Two leg joints of a motion platform stand side by side on this block, which tips them back from the machine's centre, so that their inner ends rise toward the legs. 150 are needed a year.

Datum: middle of the block's outer lower edge; X runs inward, Z up from the base plate.

- The joints' seat rises inward at 9° from 10 mm above the datum.
- The joint feet are 110 mm wide and 92 mm long, centred 82 mm to each side and 46 mm in.
- Each foot has four M8 screws from above, 47 mm sideways and 34.5 mm along the slope from its centre, reaching 9.5 mm in, and two Ø8 dowels 28 mm to each side, 6 mm deep.
- From below come four M10 screws at X 24 and 70, Y ±82, reaching 10 mm in, and two Ø8 dowels at X 47, Y ±82, standing 7 mm proud of the base.
- The leg pins lie at X 133, Z 76. Each leg pushes or pulls with up to 6.4 kN.
- Dry room.

The pins overhang the block, so a pull levers it up about its outer edge. With both legs pulling straight up at 6.4 kN, each inner M10 takes about 12.8 × 133 × 70 / (70² + 24²) / 2 = 11 kN. Only 10 mm of thread is engaged, so I choose steel, S235, over aluminium.

The block is milled: underside and outline in the vise, then the slope with its holes on an angle plate, so that seat and threads share one setting. It is 92 x 274 mm, as long as the feet and as wide as the span across both. Where the outermost M8 enters, the steel is still about 12 mm thick, enough for 9.5 mm of screw.

The upper dowel holes are press fits. Underneath, one dowel gets a round hole and the other a slot 1 mm longer, so a small error in spacing does not jam the block on the base. Blackening keeps rust off without building up the seats.

The model, in build123d:

```python
"""Wedge. Tips a pair of lower swivels toward the legs.

The origin is the brief's datum, but X runs outward here, so the brief's X values appear as negative.
"""

import math
from build123d import *

POINT = 0.3  # a drill's point, by its diameter
LEAD_IN = 0.5
DOWEL_D = 8
DOWEL_IN = 6
DOWEL_GRIP, DOWEL_SLIP, DOWEL_SLOT, DOWEL_ROOM = 0.02, 0.03, 1, 9  # tight in one piece; a hole and a slot in the other
WEDGE_L = 92
WEDGE_W = 274
WEDGE_LOW = 10
WEDGE_SLOPE = 9
WEDGE_SCREWS_X, WEDGE_DOWEL_X = (-24, -70), -47
LOWER_SPAN = 164
FOOT_HOLES = [(y, z) for y in (-47, 47) for z in (-34.5, 34.5)]
FOOT_DOWELS = (-28, 28)


def half_section(*points):
    """A profile of (radius, z) to be turned about Z."""
    with BuildSketch(Plane.XZ) as section:
        with BuildLine():
            Polyline(*points, close=True)
        make_face()
    return section.sketch


def drill(at, along, d, depth, point=False, mouth=0.0):
    """A hole from a point on a face; point: it ends in the drill's cone; mouth: its lead-in."""
    r = d / 2
    rim = [(r + mouth, 0), (r, mouth)] if mouth else [(r, 0)]
    with BuildPart(mode=Mode.PRIVATE) as room:
        revolve(half_section((0, 0), *rim, (r, depth), (0, depth + POINT * d * point)), Axis.Z)
    add(room.part.moved(Plane(at, z_dir=along).location), mode=Mode.SUBTRACT)


def dowel_seats(hole, slot, along):
    """A hole that locates and a slot that only clocks, so that the dowels' spacing may stray."""
    wide = DOWEL_D + DOWEL_SLIP
    drill(hole, along, wide, DOWEL_ROOM, point=True, mouth=LEAD_IN)
    for width, depth, taper in ((wide, DOWEL_ROOM, 0), (wide + 2 * LEAD_IN, LEAD_IN, 45)):
        with BuildSketch(Plane(slot, x_dir=Vector(slot) - Vector(hole), z_dir=along)) as seat:
            SlotCenterToCenter(DOWEL_SLOT, width)
        extrude(seat.sketch, depth, taper=taper, mode=Mode.SUBTRACT)


UP = (0, 0, 1)
SIDES = (1, -1)
WEDGE_SCREWS = [(x, s * LOWER_SPAN / 2) for x in WEDGE_SCREWS_X for s in SIDES]
WEDGE_DOWELS = [(WEDGE_DOWEL_X, s * LOWER_SPAN / 2) for s in SIDES]
SLOPE = Location((0, 0, WEDGE_LOW), (0, WEDGE_SLOPE, 0))  # the wedge's face, from its thin edge
SEAT_X = -WEDGE_L / 2 / math.cos(math.radians(WEDGE_SLOPE))  # middle of the housings on that face
SEAT_SCREWS = [(SEAT_X + z, s * LOWER_SPAN / 2 + y) for s in SIDES for y, z in FOOT_HOLES]
SEAT_DOWELS = [(SEAT_X, s * LOWER_SPAN / 2 + y) for s in SIDES for y in FOOT_DOWELS]
DOWEL_BLIND = DOWEL_IN + 0.5

high = WEDGE_LOW + WEDGE_L * math.tan(math.radians(WEDGE_SLOPE))
normal = Plane(SLOPE).z_dir
with BuildPart() as wedge:
    with BuildSketch(Plane.XZ):
        Polygon((-WEDGE_L, 0), (0, 0), (0, WEDGE_LOW), (-WEDGE_L, high), align=None)
    extrude(amount=WEDGE_W / 2, both=True)
    for x, y in WEDGE_SCREWS:
        drill((x, y, 0), UP, 10, high)  # M10
    dowel_seats(*WEDGE_DOWELS, UP)
    for at in SEAT_SCREWS:
        drill((SLOPE * Pos(*at)).position, -normal, 8, high + 2)  # M8
    for at in SEAT_DOWELS:
        drill((SLOPE * Pos(*at)).position, -normal, DOWEL_D - DOWEL_GRIP, DOWEL_BLIND, point=True)

result = wedge.part
```
